We need the body that joins nine flat windings into one motor blade, 24 blades a year. Datum: the open face of the coil bar that holds the blade, mid length, z into the bar.

The windings are 7.8 mm thick, 30 mm wide and 64.5 mm high with round ends, each with an eye 6 mm wide and 40.5 mm high, 32 mm apart, standing from z −51 to 13.5. The bar's slot is 296 mm long, 8.8 mm wide and 15.5 mm deep, with a deeper well of 22 mm at x 134 to 148, where the lead goes out. A 0.4 mm insulating skin is glued on each side afterwards. The blade runs in a 10 mm gap between magnets, whose closed end is at z −55. It pushes with up to 900 N along x. The windings lose about 125 W, and the bar is water cooled. The links that join them, three a phase in star, and their thermistor are wired to the lead first and cast in too; the model doesn't show them.

The windings must be locked together, insulated and coupled to the cold bar, with no air left between them. Epoxy cast round them under vacuum does all three. It is filled with alumina, so that it leads heat from the end turns into the bar. The mould locates each winding by its eye.

The casting is exactly as thick as the windings, 7.8 mm. With the skins the blade is 8.6 mm and clears the magnets by 0.7 mm a side. It is 290 mm long and runs from z −53 to 15.5, which leaves a 2 mm rim round the windings, 2 mm webs between them and 2 mm to the closed end of the gap.

At the bar's mouth about 167 mm² of epoxy is left between the windings. If that alone took 900 N, it would see 5.4 MPa. A tab 8 mm wide at one end reaches up to z 21 and holds the lead's end.

The model, in build123d:

```python
"""X coil potting."""

from build123d import *

REAR = (0, 1, 0)
FRONT = (0, -1, 0)
UP = (0, 0, 1)
SPINE_W = 14
X_TRACK_W = 67
BLADE_L, BLADE_T, BLADE_ROOT, BLADE_RIM, SKIN_T = 290, 8.6, 15.5, 2, 0.4
WINDINGS = 9
WINDING_PITCH = 32
WINDING_W = 30
WINDING_T = BLADE_T - 2 * SKIN_T
WINDING_TOP = BLADE_ROOT - BLADE_RIM  # the end turns reach so far into the coil bar
TAB_X, TAB_H = (BLADE_L / 2 - 8, BLADE_L / 2), 21  # on a blade's root


def span(pair):
    return pair[1] - pair[0]


def about(size, middle=0):
    return middle - size / 2, middle + size / 2


def row(count, pitch, middle=0):
    return [middle + (k - (count - 1) / 2) * pitch for k in range(count)]


def facing(point, way, y_way=None):
    """A place whose z points along way."""
    y_way = y_way or (REAR if way[2] else UP)
    return Plane(point, x_dir=Vector(y_way).cross(Vector(way)), z_dir=way).location


def grid(xs, ys, zs, way, y_way=None):
    return [facing((x, y, z), way, y_way) for x in xs for y in ys for z in zs]


def block(x, y, z, radius=0, along=Axis.Z, mode=Mode.ADD):
    solid = Solid.make_box(span(x), span(y), span(z), Plane((x[0], y[0], z[0])))
    add(solid.fillet(radius, solid.edges().filter_by(along)) if radius else solid, mode=mode)


def winding_height(track_w):
    return WINDING_TOP + track_w - SPINE_W - 2


def winding_places(track_w):
    return grid(row(WINDINGS, WINDING_PITCH), [0], [WINDING_TOP - winding_height(track_w) / 2], FRONT)


def blade_span(track_w):
    return WINDING_TOP - winding_height(track_w) - BLADE_RIM, BLADE_ROOT


track_w = X_TRACK_W

with BuildPart() as part:
    block(about(BLADE_L), about(WINDING_T), blade_span(track_w))
    block(TAB_X, about(WINDING_T), (0, TAB_H))  # the lead leaves this tab
    with BuildSketch(*winding_places(track_w)):
        SlotOverall(winding_height(track_w), WINDING_W, rotation=90)
    extrude(amount=WINDING_T / 2, both=True, mode=Mode.SUBTRACT)

result = part.part
```
